The stem carries the crank's push through a bellows into a vacuum valve. Heights are above the bonnet, valve open; it moves 30 mm inward to shut.

- Foot: a link with a 6.4 mm fork turns on a 6 mm pin at height 10, held in the stem. The link is 12 mm wide and tilts up to 15°, most when shut; its web lies 8.6 mm from the pin.
- Bellows, 26 mm bore. Its cap, bored 16.06 mm, sits from 64.5 to 74.5; it must seal to the stem and stay put both ways. A guide ring round the cap, centred at 70.5, runs in the housing.
- Drive nut: Tr14 × 3 left hand from 80.5 to 100.5, then a 17 mm bore. Its two end faces are to stop the stem open and shut.

The crank can apply 2 kN and 3 N m. The foot is in vacuum, the thread in air; air adds 100 N inward. Yearly need: 300.

From the foot up, each diameter is smaller than the last, so cap and nut go on from the top and the stem can be turned from one bar. It is 20 mm thick in the bellows, leaving 3 mm all round, then 16 mm for the cap, then the thread.

The step at 64.5 carries the cap against the air's push; a circlip groove at 74.5 holds it the other way. Between them an O-ring of 2 mm cord sits on 13 mm diameter, squeezed about 23% in the cap's bore.

The 16 mm part ends at 80.5, where it meets the nut and stops the stem open. The thread runs to 130.5. An M6 hole in its end takes a stop washer, which lands on the nut's inner ledge after 30 mm.

At the thread relief, 10.4 mm across, the thrust gives 2,000 / 85 ≈ 24 MPa. Bending gives far more. Near shut the tilted link pushes the pin sideways with 2,000 × tan 15° ≈ 536 N, 60.5 mm from the guide ring: 32.4 N m at the ring. The nut begins 40 mm beyond the ring and the relief 10 mm beyond it, so the relief sees 32.4 × 30 / 40 ≈ 24.3 N m, or 24,300 / 110 ≈ 221 MPa, and 245 MPa with the thrust. Annealed 304 yields at about 205 MPa and would bend there if the valve jammed just short of shut. The stem must therefore be made from 17-4PH bar in condition H1025, which yields at about 1,000 MPa. The foot is milled to a 6 mm tongue that ends 6.5 mm below the pin, so the tilted link's web clears it. The pin hole is reamed to 5.97 mm to grip.

The part in FreeCAD (millimetres):

```python
"""Stem."""

import FreeCAD as App
import Part
from FreeCAD import Vector

CASE_MOUTH = 195
PLATE_T = 10
BONNET_IN, BONNET_OUT = CASE_MOUTH + PLATE_T, CASE_MOUTH + 2 * PLATE_T
PIN, REAM = 6, 0.03  # pin holes are reamed this much over to run, under to grip
TIGHT = PIN - REAM
SIDES = (1, -1)
PIVOT_X = 194
LEVER_T = 6
CRANK_V = BONNET_IN - PIVOT_X
STEM_LINK_L = 20
CAP_Z = 64.5
CAP_T = 10
STEM_Z = PIVOT_X + CRANK_V + STEM_LINK_L - BONNET_OUT  # the stem's pin
STEM_D, TONGUE, STEM_SEAT, STEM_TOP, STEM_HOLE_DEEP = 20, (-6.5, 8), 16, 130.5, 13
STEM_RING = 13
STEM_GROOVE = 2.7
CLIP_D = 15.2
CLIP_T = 1
SCREW_D = 14
RELIEF_D = 10.4
RELIEF_L = 6
NUT_Z = 80.5


def groove(floor, z, width):
    """A ring about z that cuts a groove down to the floor diameter."""
    base = Vector(0, 0, z)
    return Part.makeCylinder(STEM_D, width, base).cut(Part.makeCylinder(floor / 2, width, base))


STEM_GROOVES = [(STEM_RING, CAP_Z + (CAP_T - STEM_GROOVE) / 2, STEM_GROOVE), (CLIP_D, CAP_Z + CAP_T, CLIP_T + 0.1), (RELIEF_D, NUT_Z, RELIEF_L)]
STEM_FOOT = STEM_Z + TONGUE[0]

stem = Part.makeCylinder(STEM_D / 2, CAP_Z - STEM_FOOT, Vector(0, 0, STEM_FOOT))
stem = stem.multiFuse([
    Part.makeCylinder(STEM_SEAT / 2, NUT_Z - 1 - CAP_Z, Vector(0, 0, CAP_Z)),
    Part.makeCone(STEM_SEAT / 2, STEM_SEAT / 2 - 0.4, 1, Vector(0, 0, NUT_Z - 1)),
    Part.makeCylinder(SCREW_D / 2, STEM_TOP - 1.5 - NUT_Z, Vector(0, 0, NUT_Z)),
    Part.makeCone(SCREW_D / 2, SCREW_D / 2 - 1.5, 1.5, Vector(0, 0, STEM_TOP - 1.5)),
]).removeSplitter()

for floor, z, width in STEM_GROOVES:
    stem = stem.cut(groove(floor, z, width))
for s in SIDES:
    corner = Vector(-STEM_D / 2, s * (STEM_D + LEVER_T) / 2 - STEM_D / 2, STEM_Z + TONGUE[1] - STEM_D)
    stem = stem.cut(Part.makeBox(STEM_D, STEM_D, STEM_D, corner))
stem = stem.cut(Part.makeCylinder(TIGHT / 2, 2 * STEM_D, Vector(0, -STEM_D, STEM_Z), Vector(0, 1, 0)))
stem = stem.cut(Part.makeCylinder(3, STEM_HOLE_DEEP, Vector(0, 0, STEM_TOP - STEM_HOLE_DEEP)))  # M6

result = stem.removeSplitter()
Part.show(result)
```
